Please design the rear end shield of a servo motor, 5,000 a year. It closes the frame, carries the rear bearing and gives the encoder and its cover their seats.

Datum: shaft axis and the face against the frame, z to the rear.
- Frame: bore 120, outline a 130 cross with 79 arms on a 129 circle, which fills the cross's corners. Four M5 on a 133 circle from 30°, and a 5 mm dowel at 60° standing out 4. The joint must keep water out.
- Bearing 6204 (47 outside, 14 wide), z = -13 to 1. Its outer ring must slide as the shaft grows. A wave washer behind it needs 1.5 of room and pushes with 157 N.
- A 14 mm shaft passes through.
- Encoder mount: two M3 at x = ±34.5, seats at z = 10.5.
- Cover: seat at z = 6, four M4 on a 90 × 60 rectangle. It centres on an 80 mm diameter.

Radial load is 440 N at peak belt pull. Temperature is about 100 °C.

Posts, bosses, ribs and a deep hub on one plate suit die casting at this volume, so it is A380 with drafted walls and stock only on the seats.

The bearing seat and the 119.9 spigot are turned in one chucking, which keeps the shaft true to the frame. The seat is 47.01, so the ring can slide, and it ends at z = 2.5 to leave the washer its 1.5. The web behind is 4.1 thick, as the face inside the cover's ring stays as cast at z = 6.6; outside the ring it is 3.5. Six ribs, 6 high, tie the hub to the spigot and carry the radial load.

The spigot is 7 long. Its groove leaves a 2 mm O-ring 1.6 of room to the frame's bore, which squeezes the cord 20%.

A ring 80 across and 3 high centres the cover. The M4 and M3 holes are blind, with bosses on the inside to give them depth, so no screw opens a path for water. The two encoder posts are faced at z = 10.5.

CAD program (FreeCAD, mm):

```python
"""Rear shield."""

import math
import FreeCAD as App
import Part
from FreeCAD import Vector

PITCH = {2: 0.4, 2.5: 0.45, 3: 0.5, 4: 0.7, 5: 0.8, 8: 1.25}  # ISO metric coarse
TAP_DRILL = {2: 1.6, 2.5: 2.05, 3: 2.5, 4: 3.3, 5: 4.2, 8: 6.8}
CLEAR = {2: 2.2, 2.5: 2.7, 3: 3.4, 4: 4.5, 5: 5.5, 8: 9}
LEAD = 0.5
SPIGOT_PLAY = 0.1
STOCK, CAST_R = 0.6, 0.8  # machining stock and inside corners of die castings
GROOVE_W = 2.65
GROOVE_DEPTH = 1.6
SQUARE = 130
FLANGE_CIRCLE = 165
RIM_D = 104
TIE_PCD = 133
TIE_ANGLE = 30
DOWEL_D = 5
DOWEL_ANGLE = 60
SPIGOT_L, SPIGOT_WALL, GROOVE_FROM_FACE = 7, 3.3, 2
ARM_W = 79
CORNER_R = 64.5
REAR_SEAT_D = 120
FLOAT_PLAY = 0.01  # of an outer ring that a spring must slide
REAR_BEARING = (20, 47, 14)
REAR_T = 6
REAR_WEB, REAR_HUB_D, REAR_HUB_L, REAR_HOLE_D, REAR_RIB_W, REAR_RIB_H = 3.5, 56, 13.5, 16, 2.5, 6
COVER_PILOT_D, COVER_PILOT_WALL, COVER_PILOT_H = 80, 2.5, 3
POST_PITCH, POST_D, POST_H, POST_THREAD = 69, 7.5, 4.5, 5.5
COVER_SCREWS, COVER_BOSS_D, COVER_THREAD = (90, 60), 8.5, 8.3

ORIGIN, Z_AXIS = Vector(0, 0, 0), Vector(0, 0, 1)


def polar(radius, angle):
    return radius * math.cos(math.radians(angle)), radius * math.sin(math.radians(angle))


def circle_of(pcd, count, first=0):
    return [polar(pcd / 2, first + k * 360 / count) for k in range(count)]


def corners(w, h):
    return [(w / 2, h / 2), (-w / 2, h / 2), (-w / 2, -h / 2), (w / 2, -h / 2)]


def lean(depth, degrees):
    return depth * math.tan(math.radians(degrees))


def turned(*points):
    """Solid of revolution from a half section through the axis, given as (diameter, z) points."""
    outline = [Vector(d / 2, 0, z) for d, z in points]
    return Part.Face(Part.makePolygon(outline + outline[:1])).revolve(ORIGIN, Z_AXIS, 360)


def tube(outside, bore, z0, z1):
    """A plain ring."""
    return turned((bore, z0), (outside, z0), (outside, z1), (bore, z1))


def cone(d, z0, z1, draft):
    """A drafted boss or core pin, d across at z0 and narrower at z1."""
    height = abs(z1 - z0)
    way = Vector(0, 0, 1 if z1 > z0 else -1)
    return Part.makeCone(d / 2, d / 2 - lean(height, draft), height, Vector(0, 0, z0), way)


def drafted(outline, z0, z1, draft):
    """A drafted block; outline(inset) is its wire at z0, drawn smaller by inset towards z1."""
    start = outline(0).translated(Vector(0, 0, z0))
    end = outline(lean(abs(z1 - z0), draft)).translated(Vector(0, 0, z1))
    return Part.makeLoft([start, end], True, True)


def drill_depth(size, thread):
    return thread + 2 * PITCH[size]


def tapped_hole(size, thread):
    """A blind tapped hole from z = 0 downward, with the tap drill's run-out and point."""
    core, depth = TAP_DRILL[size], drill_depth(size, thread)
    return turned((0, 0), (size, 0), (size, -thread), (core, -thread), (core, -depth), (0, -depth - 0.3 * core))


def cross(span, arm, corner_r, inset=0):
    """Two crossed bars on a circle: the outline of the frame and of what is screwed to it."""
    r = 1.5
    tip, side = span / 2 - r, arm / 2 - r
    root_y = arm / 2 + r
    root_x = math.sqrt((corner_r + r) ** 2 - root_y ** 2)
    t = math.degrees(math.atan2(root_y, root_x))
    # centre, radius, first and last angle of the arcs in one quarter
    quarter = [
        ((tip, side), r - inset, 0, 90),
        ((root_x, root_y), r + inset, 270, 180 + t),
        ((0, 0), corner_r - inset, t, 90 - t),
        ((root_y, root_x), r + inset, 270 - t, 180),
        ((side, tip), r - inset, 0, 90),
    ]
    arcs = []
    for turn in (0, 90, 180, 270):
        rotation = App.Rotation(Z_AXIS, turn)
        for (x, y), radius, first, last in quarter:
            points = []
            for angle in (first, (first + last) / 2, last):
                dx, dy = polar(radius, angle)
                points.append(rotation.multVec(Vector(x + dx, y + dy, 0)))
            arcs.append(points)
    edges = []
    for k, points in enumerate(arcs):
        edges.append(Part.Arc(*points).toShape())
        following = arcs[(k + 1) % len(arcs)][0]
        if points[2].distanceToPoint(following) > 1e-6:
            edges.append(Part.LineSegment(points[2], following).toShape())
    return Part.Wire(edges)


def rib_outline(x0, x1, width, inset=0):
    """A rib along x."""
    x0, x1, y = x0 + inset, x1 - inset, width / 2 - inset
    return Part.makePolygon([Vector(x0, -y, 0), Vector(x1, -y, 0), Vector(x1, y, 0), Vector(x0, y, 0), Vector(x0, -y, 0)])


def boss_outline(d, inset=0):
    """A round boss, square on its +x side, where it runs into the wall."""
    r = d / 2 - inset
    a, b, c, e = Vector(0, r, 0), Vector(0, -r, 0), Vector(r, -r, 0), Vector(r, r, 0)
    return Part.Wire([
        Part.Arc(a, Vector(-r, 0, 0), b).toShape(),
        Part.LineSegment(b, c).toShape(),
        Part.LineSegment(c, e).toShape(),
        Part.LineSegment(e, a).toShape(),
    ])


TIE_HOLES = circle_of(TIE_PCD, 4, TIE_ANGLE)
DOWEL_HOLE = polar(TIE_PCD / 2, DOWEL_ANGLE)
COVER_HOLES = corners(*COVER_SCREWS)
POST_HOLES = circle_of(POST_PITCH, 2)


def spigot_outline(seat_d, face, way):
    """A shield's spigot from its nose to the face that meets the frame, as (diameter, z); way is the side that it stands on."""
    d, nose = seat_d - SPIGOT_PLAY, face + way * SPIGOT_L
    return [(d - 2 * LEAD, nose), (d, nose - way * 2 * LEAD), (d, face)]


def spigot_groove(seat_d, face, way):
    """O-ring groove: its bottom diameter, and z from and to."""
    near = face + way * GROOVE_FROM_FACE
    return (seat_d - 2 * GROOVE_DEPTH, *sorted((near, near + way * GROOVE_W)))


REAR_FLOOR = REAR_T - REAR_WEB
REAR_SPIGOT = spigot_outline(REAR_SEAT_D, 0, -1)
REAR_SEAT = [(REAR_BEARING[1] + 2 * LEAD, -REAR_HUB_L), (REAR_BEARING[1] + FLOAT_PLAY, LEAD - REAR_HUB_L), (REAR_BEARING[1] + FLOAT_PLAY, REAR_FLOOR), (REAR_HOLE_D, REAR_FLOOR), (REAR_HOLE_D, REAR_T + STOCK)]
COVER_SEAT = [(COVER_PILOT_D - 2 * LEAD, REAR_T + COVER_PILOT_H), (COVER_PILOT_D, REAR_T + COVER_PILOT_H - LEAD), (COVER_PILOT_D, REAR_T), (FLANGE_CIRCLE, REAR_T)]


def cast_rear_shield():
    """The die casting, with its stock; it parts at the face that meets the frame."""
    nose, hub_end, inside, seat = -SPIGOT_L - STOCK, -REAR_HUB_L - STOCK, REAR_SEAT_D - 2 * SPIGOT_WALL, REAR_BEARING[1] - 2 * STOCK
    back, pilot, pilot_bore = REAR_T + STOCK, COVER_PILOT_D + 2 * STOCK, COVER_PILOT_D - 2 * COVER_PILOT_WALL

    shield = drafted(lambda inset: cross(SQUARE, ARM_W, CORNER_R, inset), -STOCK, back, 2)
    shield = shield.fuse(cone(REAR_SEAT_D + 2 * STOCK + 0.5, -STOCK, nose, 2))
    shield = shield.fuse(cone(REAR_HUB_D + 1, REAR_FLOOR, hub_end, 2)).removeSplitter()

    pocket = turned((REAR_HUB_D + 1.1, REAR_FLOOR), (inside - 1.2, REAR_FLOOR), (inside, nose), (inside, hub_end), (REAR_HUB_D - 0.3, hub_end))
    for d, radius in [(REAR_HUB_D + 1.1, CAST_R), (inside - 1.2, 1.5)]:
        rim = [e for e in pocket.Edges
               if isinstance(e.Curve, Part.Circle)
               and abs(e.Curve.Radius - d / 2) < 1e-4
               and abs(e.Curve.Center.z - REAR_FLOOR) < 1e-4]
        pocket = pocket.makeFillet(radius, rim)
    shield = shield.cut(pocket)

    added = []
    middle, length = (REAR_HUB_D + inside) / 4, (inside - REAR_HUB_D) / 2 + 3
    rib = drafted(lambda inset: rib_outline(middle - length / 2, middle + length / 2, REAR_RIB_W + 0.5, inset),
                  REAR_FLOOR, REAR_FLOOR - REAR_RIB_H, 3)
    for k in range(6):
        added.append(rib.rotated(ORIGIN, Z_AXIS, k * 60))
    boss = drafted(lambda inset: boss_outline(COVER_BOSS_D, inset), REAR_FLOOR, 1 - SPIGOT_L, 3)
    for x, y in COVER_HOLES:
        added.append(boss.rotated(ORIGIN, Z_AXIS, math.degrees(math.atan2(y, x))).translated(Vector(x, y, 0)))
    added.append(turned((pilot_bore, back), (pilot, back), (pilot - 0.6, REAR_T + COVER_PILOT_H), (pilot_bore + 0.6, REAR_T + COVER_PILOT_H)))
    for x, y in POST_HOLES:
        added.append(cone(POST_D, back, back + POST_H, 3).translated(Vector(x, y, 0)))
        added.append(cone(POST_D - 1, REAR_FLOOR, 1, 5).translated(Vector(x, y, 0)))
    shield = shield.multiFuse(added).removeSplitter()

    shield = shield.cut(turned((0, hub_end), (seat, hub_end), (seat - 1.3, REAR_FLOOR - STOCK), (REAR_HOLE_D - 1.2, REAR_FLOOR - STOCK), (REAR_HOLE_D - 1.9, back), (0, back)))
    for x, y in TIE_HOLES:
        shield = shield.cut(cone(CLEAR[5] - 0.5, -STOCK, back, 3.7).translated(Vector(x, y, 0)))
    for x, y in COVER_HOLES:
        shield = shield.cut(cone(TAP_DRILL[4] - 0.1, back, 1, 3.5).translated(Vector(x, y, 0)))
    return shield


far, past = FLANGE_CIRCLE, -REAR_HUB_L - 2
groove_d, groove_from, groove_to = spigot_groove(REAR_SEAT_D, 0, -1)
top = REAR_T + POST_H

shield = cast_rear_shield()
shield = shield.cut(turned((0, past), (0, -REAR_HUB_L), (RIM_D, -REAR_HUB_L), (RIM_D, -SPIGOT_L), *REAR_SPIGOT, (far, 0), (far, past)))
shield = shield.cut(turned((0, -REAR_HUB_L), *REAR_SEAT, (0, REAR_T + STOCK)))
shield = shield.cut(turned(*COVER_SEAT, (far, top), (COVER_SEAT[0][0], top)))
shield = shield.cut(tube(far, groove_d, groove_from, groove_to))
shield = shield.cut(Part.makeBox(far, far, 5, Vector(-far / 2, -far / 2, top)))
for x, y in TIE_HOLES:
    shield = shield.cut(Part.makeCylinder(CLEAR[5] / 2, top - past, Vector(x, y, past)))
shield = shield.cut(Part.makeCylinder(DOWEL_D / 2 + 0.1, top - past, Vector(*DOWEL_HOLE, past)))
for x, y in COVER_HOLES:
    shield = shield.cut(tapped_hole(4, COVER_THREAD).translated(Vector(x, y, REAR_T)))
for x, y in POST_HOLES:
    shield = shield.cut(tapped_hole(3, POST_THREAD).translated(Vector(x, y, top)))

result = shield.removeSplitter()
Part.show(result)
```
